Design the ring that closes a water turbine's spiral case above its guide vanes and carries the removable head cover, from which the runner hangs. We build 100 a year.

Heights are from the floor, radii from the shaft axis, angles clockwise from the radius square to the inlet.

- Twelve vanes end at height 344.25 mm, noses at radius 286 mm.
- Cover: 500 mm across, seated at height 375 mm, with a 399.88 mm spigot and six 17.5 mm holes on 450 mm. A 398 mm flow cone hangs below.
- The runner has 0.5 mm tip clearance, so the cover must sit true.
- Gasket: 420 mm bore. Cover lift at 1.5 bar: 21 kN.
- Spiral's upper lip, height 376 mm, at about (angle/radius): 0/296, 13/294, 34.5/292, 54.5/292, 74.5/294, 95/297, 117/299, 138/304, 158/306, 178/308, 198/309, 218/312, 238/314, 258/317, 278/318, 304/315, 347/297.
- Drain tube, 14.3 mm: 238.5/291.
- Tail strap lands at 295/286.

This ring is both a wall of the case and the reference for the runner, so its accurate faces are cut last. The outline is plasma cut from 31.75 mm S235 plate, which welds to the vanes and the spiral. Only after the case is welded and stress relieved are the seat and bore machined, because welding would pull them out of line.

The bore is 400 mm, which leaves the cover's spigot 0.12 mm of play and can shift the runner by 0.06 mm at most. The seat is 502 mm wide and sunk 1 mm into the plate, so it cleans up fully.

Six M16 threads hold the cover; 21 kN of lift is 3.5 kN on each. They are 20 mm deep and blind. The drill's point stops 3.5 mm above the water, so nothing can leak up the threads. Much thinner plate would lose that.

The rim follows the spiral's lip, about 8 mm farther out for most of the way.

The part in build123d (millimetres):

```python
"""Upper stay ring. The cover's threads are blind, so no water reaches them.
Z = 0 is the ring's underside, 344.25 above the floor; seen from above, wrap angles run clockwise from -Y, as in the brief, and all others anticlockwise from +X."""

import math
from build123d import *

PLATE_6 = 6.35
PLATE_32 = 31.75
CASE_Z = 328
INLET_R = 150 + PLATE_6
INLET_Y = 438
SEAMS = [  # wrap angle, radius to the section's middle, outside radius of the section
    (0, INLET_Y, INLET_R), (13, 433, 153), (34.5, 425, 148), (54.5, 418, 141), (74.5, 413, 135), (95, 409, 128),
    (117, 408, 125), (138, 408, 121), (158, 405, 116), (178, 402, 112), (198, 399, 108), (218, 396, 103),
    (238, 392, 98), (258, 388, 92), (278, 385, 87), (304, 376, 82), (347, 350, 76)]
RING_TOP = 376
RING_LAP = 8
COVER_THREAD = 20
VANE_TOP = RING_TOP - PLATE_32
SEAT_Z = RING_TOP - 1
VANE_START = -62
WELL_HOLE_D = 14.5
WELL_PIPE_R = 291
WELL_PIPE_TURN = VANE_START + 93.5
COVER_D = 500
COVER_CIRCLE = 450
COVER_BOLTS = 6
COVER_SPIGOT_D = 400
PITCH = {4: 0.7, 5: 0.8, 6: 1, 8: 1.25, 10: 1.5, 12: 1.75, 16: 2, 20: 2.5}
FLIP = Rot(180, 0, 0)


def up(z, turn=0):
    return Pos(0, 0, z) * Rot(0, 0, turn)


def circle_of(count, d, z=0, start=0, down=False):
    """Places evenly round the shaft; down: their Z points to the floor."""
    return [up(z, start + 360 / count * k) * Pos(d / 2, 0, 0) * (FLIP if down else Location()) for k in range(count)]


def well_pipe_place(z):
    return up(z, WELL_PIPE_TURN) * Pos(WELL_PIPE_R, 0, 0)


class R(float):
    """A corner's radius, where a plain number is a chamfer."""


def half_section(points, base=0):
    """A section to revolve about Z: corners (radius, height) or (radius, height, chamfer or R), with base moved to zero."""
    corners, rounds = [], []
    for before, (r, z, *edge), after in zip(points[-1:] + points[:-1], points, points[1:] + points[:1]):
        here = Vector(r, z - base)
        if edge and isinstance(edge[0], R):
            rounds.append((here, edge.pop()))
        corners += [here + Vector(p[0] - r, p[1] - z).normalized() * edge[0] for p in (before, after)] if edge else [here]
    with BuildSketch(Plane.XZ) as sketch:
        with BuildLine():
            Polyline([corner for corner, after in zip(corners, corners[1:] + corners[:1]) if corner != after], close=True)
        make_face()
        for corner, radius in rounds:
            fillet(sketch.vertices().sort_by_distance(corner)[0], radius)
    return sketch.sketch


def cut(tool, places):
    with Locations(*places):
        add(tool, mode=Mode.SUBTRACT)


def cutter(points):
    with BuildPart() as tool:
        revolve(half_section([(0, points[0][1]), *points, *([(0, points[-1][1])] if points[-1][0] else [])]), Axis.Z)
    return tool.part


def through(d, depth):
    return cutter([(d / 2, 0), (d / 2, -depth)])


def tapped(d, depth, beyond=3):
    """A blind thread, drilled so many pitches deeper."""
    core, floor = (d - PITCH[d]) / 2, -depth - beyond * PITCH[d]
    return cutter([(d / 2, 0), (d / 2, -depth), (core, -depth), (core, floor), (0, floor - 0.6 * core)])


def ring_outline(z):
    """A stay ring's rim, which follows the shell's lip at that height"""
    with BuildSketch() as sketch:
        Polygon(*[Vector(0, math.sqrt((r - PLATE_6) ** 2 - (z - CASE_Z) ** 2) - reach - RING_LAP).rotate(Axis.Z, -wrap) for wrap, reach, r in SEAMS[::-1]], align=None)
    return sketch.sketch


with BuildPart() as ring:
    extrude(ring_outline(RING_TOP), PLATE_32)
    cut(cutter([(COVER_D / 2 + 1, 0), (COVER_D / 2 + 1, SEAT_Z - RING_TOP), (COVER_SPIGOT_D / 2, SEAT_Z - RING_TOP), (COVER_SPIGOT_D / 2, -PLATE_32)]), [up(PLATE_32)])
    cut(tapped(16, COVER_THREAD, 1.5), circle_of(COVER_BOLTS, COVER_CIRCLE, SEAT_Z - VANE_TOP))
    cut(through(WELL_HOLE_D, PLATE_32), [well_pipe_place(PLATE_32)])

result = ring.part
```
